- Locks a removable camera head to its carrier, and pulls it tight.
- Heights are measured from the head's roll axis; the screw stands upright.
- Carrier: top at 39 mm, a smooth 10 mm bore down to 31, then an M8 thread.
- The head's spigot has a 90° conical seat with its apex at 6 mm, in a flat at 9.7 mm. The seat's axis lies 0.3 mm nearer the head than the screw's.
- At 6 N m it should draw the head back with at least 1.3 kN.
- The bore must stay watertight when locked, and vent when the head is released.
- Used on site with one key, in dirt.
- 150 a year.

Pull comes from the offset between screw and seat. The screw ends in a 90° cone with its apex at 6.3 mm, so it meets only the seat's rear flank and wedges the spigot backward. I expect about 1.5 kN at 6 N m, to be confirmed by test.

For that to work, the head must never seat. Its underside stays 1.5 mm above the bottom of the smooth bore, so all the tightening force reaches the cone.

The 9.95 mm head carries an O-ring of 1 mm cord in a groove 0.75 deep, squeezed about 22%. Four turns back lift the screw 5 mm. The tip then clears the spigot's flat, and the ring leaves the bore and lets air in.

The cone rubs on a narrow line each time, so I use 420 stainless, turned and hardened, with the sealing head ground. The head stands 1.5 mm proud of the carrier, where its 5 mm hexagon socket is easy to clean.

The part in FreeCAD (millimetres):

```python
"""Lock screw. z is the height over the roll axis."""

import FreeCAD as App
import Part
from FreeCAD import Vector
import math

RUN = 0.05
GROOVE = {0.6: (0.8, 0.45), 1: (1.3, 0.75), 1.5: (2, 1.15)}  # width and depth for each O-ring cord
LOCK_D = 8
LOCK_DRAW = 0.3
LOCK_APEX = 6
LOCK_TIP = 2.5
LOCK_HEAD = (10, 32.5, 40.5)
LOCK_RING = 35.5
LOCK_SOCKET = (5, 3.5)


def shaft_groove(r, z, width, depth):
    """Four profile points, in rising z."""
    return [(r, z - width / 2), (r - depth, z - width / 2), (r - depth, z + width / 2), (r, z + width / 2)]


LOCK_POINT, LOCK_R, LOCK_RELIEF = LOCK_APEX + LOCK_DRAW, (LOCK_HEAD[0] - RUN) / 2, (3.1, LOCK_HEAD[1] - 2.5)
LOCK_CONE = LOCK_POINT + LOCK_D / 2
LOCK_SCREW_PROFILE = [
    (0, LOCK_POINT + LOCK_TIP / 2),
    (LOCK_TIP / 2, LOCK_POINT + LOCK_TIP / 2),
    (LOCK_D / 2, LOCK_CONE),
    (LOCK_D / 2, LOCK_RELIEF[1]),
    LOCK_RELIEF,
    (LOCK_RELIEF[0], LOCK_HEAD[1]),
    (LOCK_R - 0.4, LOCK_HEAD[1]),
    (LOCK_R, LOCK_HEAD[1] + 0.4),
    *shaft_groove(LOCK_R, LOCK_RING, *GROOVE[1]),
    (LOCK_R, LOCK_HEAD[2] - 0.5),
    (LOCK_R - 0.5, LOCK_HEAD[2]),
    (0, LOCK_HEAD[2]),
]


def turned(profile):
    points = [Vector(r, 0, z) for r, z in profile]
    section = Part.Face(Part.makePolygon(points + points[:1]))
    return section.revolve(Vector(0, 0, 0), Vector(0, 0, 1), 360)


def socket(flats, top, depth):
    r = flats / 2 / math.cos(math.pi / 6)
    corners = [Vector(r * math.cos(k * math.pi / 3), r * math.sin(k * math.pi / 3), top - depth) for k in range(6)]
    hexagon = Part.Face(Part.makePolygon(corners + corners[:1]))
    return hexagon.extrude(Vector(0, 0, depth))


screw = turned(LOCK_SCREW_PROFILE)
screw = screw.cut(socket(LOCK_SOCKET[0], LOCK_HEAD[2], LOCK_SOCKET[1]))
drill_depth = LOCK_SOCKET[1] + 1
screw = screw.cut(Part.makeCylinder(LOCK_SOCKET[0] / 2, drill_depth, Vector(0, 0, LOCK_HEAD[2] - drill_depth)))

result = screw.removeSplitter()
Part.show(result)
```
